This is the frame of a 17.7 kg indoor robot, 2,000 a year. Datum: middle of the wheel axle; y rearward, z up.

- Wheel axles rest on it at z = -5; each clamp has four M6 screws at x = ±71 and ±85, y = ±14.
- The neck's foot stands at the same level: M6 at (±39, -18) and (±14, 17). It brings 370 N and up to 45 N m when the robot is snatched up.
- Castors: M10 stems at (±85, 258), seat facing down at z = -5.
- It holds a battery of 151 × 98 × 95 mm, 3.8 kg, and a 170 × 52 mm circuit board, all above z = -55.
- Three cables run forward from the board in bushes for 14 mm holes. Two of them then rise into the neck's tubular rails at (±35.5, 10), in sleeves of 11 mm.
- Nose cover: seat y = -67, screws at x = ±55, z = 14 and 34.
- Tail block: seat y = 296, screws at x = ±37, z = 12.
- A plastic tray closes the base from below: M4 at (±45, 67) and (±81, 176), seat z = -52, and at (±56, -46), seat z = -9.
- Battery strap: M5 at (±86.5, 146). Board: M3 at (±78, 53), (±78, 83) and (±24, 87).
- Spring pins: 4 mm at (±78, 0), into the axles, and 5 mm at (0, -18) and (0, 4), from the neck's foot.
- Mild steel side plates are welded on at x = ±96.

Everything bolts to a few level or upright faces, so one folded strip can carry it all. I laser-cut it from 4 mm S235, which welds to the side plates, and bend it six times with 4 mm inside radius. At 2,000 a year a stamping die would not pay.

From the front, the strip forms a flange for the nose, a shelf for axles and neck, a well, a deck for the castors and two lugs for the tail block. The well is 159 mm long inside, which takes the 98 mm battery and the 52 mm board one behind the other. Its underside lies at z = -52.

Behind the neck's foot, the weakest section is the well's front wall, where three 14 mm holes leave 150 mm of its 192. If all 45 N m passed there, the stress would be 45,000 / (150 × 4² / 6) = 113 MPa, half the yield. The side plates take much of it. Holes of 8.7 mm take M6 clinch nuts, since 4 mm is thin for threads.

CAD program (FreeCAD, mm):

```python
"""Chassis, drawn as the robot stands on the steel plate of its charging dock. The origin is on the floor, 78 below the middle of the axle."""

import math
import FreeCAD as App
import Part
from FreeCAD import Vector

PLATE_T = 2
MAT_T = 1  # rubber under the plate, so that the dock stays put while the robot climbs on
PLATE_Z = MAT_T + PLATE_T  # the plate's top
WHEEL_D = 152
WHEEL_SINK = 1  # the parked wheels sit so deep in two windows of the plate, which hold the robot with 20 N
TREAD_Z = PLATE_Z - WHEEL_SINK
AXLE_Z = TREAD_Z + WHEEL_D / 2
NOSE_SCREWS = [(x, z) for z in (92, 112) for x in (-55, 55)]
TRAY_SCREWS = [(x, 67) for x in (-45, 45)] + [(x, 176) for x in (-81, 81)]
LIP_SCREWS = [(x, -46) for x in (-56, 56)]  # two towers hold the tray's front to the chassis' shelf
CHASSIS_T, CHASSIS_R = 4, 4
CHASSIS_HALF, WELL_HALF, DECK_HALF = 100, 96, 102
AXLE_FLATS = 10
SHELF_Z = AXLE_Z - AXLE_FLATS / 2
BOW_Y, BOW_TOP, BOW_HALF = -63, 120, 66  # the front flange
WELL_Y0, WELL_Y1, WELL_Z = 38, 197, 30  # inside of the battery well
SHELF_Y, DECK_START = (-28, 28), 209  # the full-width parts
CASTOR_X = 85
CASTOR_Y = 258
CASTOR_H = 70
DECK_Z = PLATE_Z + CASTOR_H + CHASSIS_T
DECK_END = 283
LUG_SPAN, LUG_X, LUG_Y, LUG_Z, LUG_TOP = (12, 45), 37, 296, 90, 98  # the two lugs for the contact block
CLAMP_L = 36
CLAMP_PITCH = (14, 28)
CLAMP_X = WELL_HALF - CLAMP_L / 2
CLAMP_SCREWS = [(s * CLAMP_X + i * CLAMP_PITCH[0] / 2, j * CLAMP_PITCH[1] / 2) for s in (1, -1) for i in (-1, 1) for j in (-1, 1)]
AXLE_PIN_D = 4
AXLE_PINS = [(CLAMP_X, 0), (-CLAMP_X, 0)]
FOOT_SCREWS = [(-39, -18), (39, -18), (-14, 17), (14, 17)]
FOOT_PINS = [(0, -18), (0, 4)]
GROMMETS, GROMMET_Z, GROMMET_HOLE = (-35.5, 0, 35.5), 50, 14
HARNESS_WAY = 10  # through grommets and sleeves: it passes a JST XH 2-way or PH 3-way plug, as the rails' bore does
SLEEVE_D = HARNESS_WAY + 1
BATTERY_W = 98
BATTERY_Y = WELL_Y1 - 2 - BATTERY_W / 2
BATTERY_STOP_D, BATTERY_STOP_X = 7.1, 46
BATTERY_STOPS = [(s * BATTERY_STOP_X, BATTERY_Y - BATTERY_W / 2 - 1 - BATTERY_STOP_D / 2) for s in (-1, 1)]
STRAP_SCREW_X = 86.5
DRIVE_BOARD_Y = 68
DRIVE_HOLES = [(s * x, y) for x, y in ((78, -15), (78, 15), (24, 19)) for s in (-1, 1)]
DRIVE_SCREWS = [(x, DRIVE_BOARD_Y + y) for x, y in DRIVE_HOLES]
NECK_Y = 10
RAIL_X = 35.5
FORE = Vector(0, -1, 0)


def outline(corners):
    """A closed wire through corners (x, y) or (x, y, radius)."""
    marks = []
    for before, corner, after in zip(corners[-1:] + corners[:-1], corners, corners[1:] + corners[:1]):
        p, r = Vector(*corner[:2]), corner[2] if len(corner) > 2 else 0
        if not r:
            marks.append([p])
            continue
        a, b = (Vector(*before[:2]) - p).normalize(), (Vector(*after[:2]) - p).normalize()
        half = math.acos(a.dot(b)) / 2
        reach = r / math.tan(half)
        marks.append([p + a * reach, p + (a + b).normalize() * (r / math.sin(half) - r), p + b * reach])
    edges = []
    for mark, following in zip(marks, marks[1:] + marks[:1]):
        if len(mark) == 3:
            edges.append(Part.Arc(*mark).toShape())
        if (mark[-1] - following[0]).Length > 1e-6:
            edges.append(Part.LineSegment(mark[-1], following[0]).toShape())
    return Part.Wire(edges)


def bent(path, t, r):
    """The section of a sheet of thickness t that follows path on its left side, bent with inside radius r."""
    points = [Vector(*p) for p in path]
    ways = [(b - a).normalize() for a, b in zip(points, points[1:])]
    near, far = [], []
    for p, a, b in zip(points, ways[:1] + ways, ways + ways[-1:]):
        turn = a.cross(b).z
        q = p + Vector(-a.y - b.y, a.x + b.x, 0) * (t / (1 + a.dot(b)))
        near.append((p.x, p.y, r + t * (turn > 0) if abs(turn) > 1e-6 else 0))
        far.append((q.x, q.y, r + t * (turn < 0) if abs(turn) > 1e-6 else 0))
    return Part.Face(outline(near + far[::-1]))


RAIL_PLACES = [(RAIL_X, NECK_Y), (-RAIL_X, NECK_Y)]

lug_y = LUG_Y - CHASSIS_T
path = [(lug_y, LUG_TOP), (lug_y, DECK_Z), (WELL_Y1, DECK_Z), (WELL_Y1, WELL_Z), (WELL_Y0, WELL_Z), (WELL_Y0, SHELF_Z), (BOW_Y, SHELF_Z), (BOW_Y, BOW_TOP)]
right = [(BOW_HALF, BOW_Y - 10), (BOW_HALF, SHELF_Y[0], 4), (CHASSIS_HALF, SHELF_Y[0], 4), (CHASSIS_HALF, SHELF_Y[1], 2), (WELL_HALF, SHELF_Y[1], 2), (WELL_HALF, DECK_START, 2)]
right += [(DECK_HALF, DECK_START, 4), (DECK_HALF, DECK_END, 12), (LUG_SPAN[1], DECK_END, 2), (LUG_SPAN[1], 310), (LUG_SPAN[0], 310), (LUG_SPAN[0], DECK_END, 2)]

# the section's x and y become the robot's y and z
half_width = DECK_HALF + 10
upright = App.Placement(Vector(-half_width, 0, 0), App.Rotation(Vector(1, 1, 1), 120))
sheet = bent(path, CHASSIS_T, CHASSIS_R).extrude(Vector(0, 0, 2 * half_width)).transformed(upright.toMatrix())
blank = Part.Face(outline(right + [(-c[0], *c[1:]) for c in right[::-1]])).extrude(Vector(0, 0, 150))
chassis = sheet.common(blank)

holes = []
for places, d in (
    (CLAMP_SCREWS + FOOT_SCREWS, 8.7),  # clinch nuts M6
    (FOOT_PINS, 5.2),
    (AXLE_PINS, AXLE_PIN_D),
    (RAIL_PLACES, SLEEVE_D + 1),
    (BATTERY_STOPS, BATTERY_STOP_D),  # standoffs M4
    (DRIVE_SCREWS, 4.2),  # standoffs M3
    (TRAY_SCREWS + LIP_SCREWS, 5.4),  # clinch nuts M4
    ([(-STRAP_SCREW_X, BATTERY_Y), (STRAP_SCREW_X, BATTERY_Y)], 6.4),  # clinch nuts M5
    ([(-CASTOR_X, CASTOR_Y), (CASTOR_X, CASTOR_Y)], 10.5),
):
    holes += [Part.makeCylinder(d / 2, 100, Vector(x, y, 0)) for x, y in places]
holes += [Part.makeCylinder(4 / 2, CHASSIS_T, Vector(x, BOW_Y, z), FORE) for x, z in NOSE_SCREWS]
holes += [Part.makeCylinder(GROMMET_HOLE / 2, CHASSIS_T, Vector(x, WELL_Y0, GROMMET_Z), FORE) for x in GROMMETS]
holes += [Part.makeCylinder(4 / 2, CHASSIS_T, Vector(x, LUG_Y, LUG_Z), FORE) for x in (-LUG_X, LUG_X)]

result = chassis.cut(holes)
Part.show(result)
```
